Under the mounting plate of a hanging robot, a reducer turns the arm. Its screws and joints should be hidden and kept from fingers and dust by a fixed cover. Datum: the joint's axis at the plate's underside.

Requirements:
- Fix to four M4 threads in the plate, at (±52, ±43).
- Inside, a turning body Ø110 reaches 41 mm down. Below it a turning neck Ø97 continues to the arm, 87 mm down.
- The cover is slid on from below, over the neck, before the arm is fitted.
- From 12 mm down, another part of the arm sweeps everything beyond 66 mm from the axis.
- No load but its own weight and a knock by hand.
- White, visible from below; dry indoor air.
- 800 a year.

A light, visible cup without load suits a moulding in white ABS, which needs no paint. The cup's wall is 2.5 mm, and the sides have 1.5° of draft.

The cup is Ø121 at the top, which stays 5.5 mm inside the sweeping part, and 46 mm deep. Its wall clears the turning Ø110 by 1.9 mm at the bottom of that body, and its floor lies 2.5 mm below it. The opening in the floor is Ø100: it passes the Ø97 neck with 1.5 mm all round, yet hides the wider body above.

At the top is a flange Ø126 and 4 mm thick, with four rounded ears that reach out to the screws. A flange wide enough for the screws all round would be Ø146, for no use. The lower edge is bevelled by 2.5 mm.

The model, in build123d:

```python
"""Shoulder housing."""

import math
from types import SimpleNamespace
from build123d import *

WALL, RIM_T, DRAFT = 2.5, 4, 1.5  # mouldings
CLEAR = {3: 3.4, 4: 4.5, 5: 5.5, 6: 6.6}
UP = (0, 0, 1)
DOWN = (0, 0, -1)
AFT = (1, 0, 0)
LEFT = (0, 1, 0)
BELOW = (Align.CENTER, Align.CENTER, Align.MAX)
ABOVE = (Align.CENTER, Align.CENTER, Align.MIN)


def both(*spots):
    """Each spot, and its twin on the other side of the x axis."""
    return [(x, side * y) for x, y in spots for side in (1, -1)]


SHOULDER_HOUSING = SimpleNamespace(d=121, h=46, hole=100, flange=126, screws=both((52, 43), (-52, 43)))
HOUSING_EDGE, EAR_R = 2.5, 5.5


def seat(spot, level, out=UP):
    """The place of a hole or screw on a face that looks along out. The spot is (x, y), (y, z) or (x, z)."""
    a, b = spot
    origin = (a, b, level) if out[2] else (level, a, b) if out[0] else (a, level, b)
    return Location(Plane(origin, x_dir=LEFT if out[0] else AFT, z_dir=out))


def seats(spots, level, out=UP):
    return [seat(spot, level, out) for spot in spots]


def drilled(spots, level, d, depth, out=UP):
    with Locations(*seats(spots, level, out)):
        Cylinder(d / 2, depth, align=BELOW, mode=Mode.SUBTRACT)


def housing_form(size, wall=0.0):
    """The cup that hangs from z = 0; with a wall, the room in it."""
    top, slope = size.d / 2 - wall, math.tan(math.radians(DRAFT))
    with BuildPart() as form:
        Cone(top - slope * (size.h - wall), top, size.h - wall, align=BELOW)
        chamfer(form.edges().sort_by(Axis.Z)[0], HOUSING_EDGE - 0.6 * wall)
    return form.part


def housing_outside(size):
    with BuildPart() as outside:
        with BuildSketch() as flange:
            Circle(size.flange / 2)
            for x, y in size.screws[:2]:
                SlotCenterToCenter(2 * math.hypot(x, y), 2 * EAR_R, rotation=math.degrees(math.atan2(y, x)))
            fillet(flange.vertices().filter_by(lambda v: abs(math.hypot(v.X, v.Y) - size.flange / 2) < 0.01), 2)
        extrude(amount=RIM_T, dir=DOWN, taper=DRAFT)
        add(housing_form(size))
        fillet(outside.edges(Select.NEW), 1)
        drilled(size.screws, 0, CLEAR[4], RIM_T)
    return outside.part


def housing_room(size):
    with BuildPart() as room:
        add(housing_form(size, WALL))
        with Locations((0, 0, -size.h)):
            Cylinder(size.hole / 2, WALL + 1, align=ABOVE)
    return room.part


size = SHOULDER_HOUSING

with BuildPart() as cup:
    add(housing_outside(size))
    add(housing_room(size), mode=Mode.SUBTRACT)

result = cup.part
```
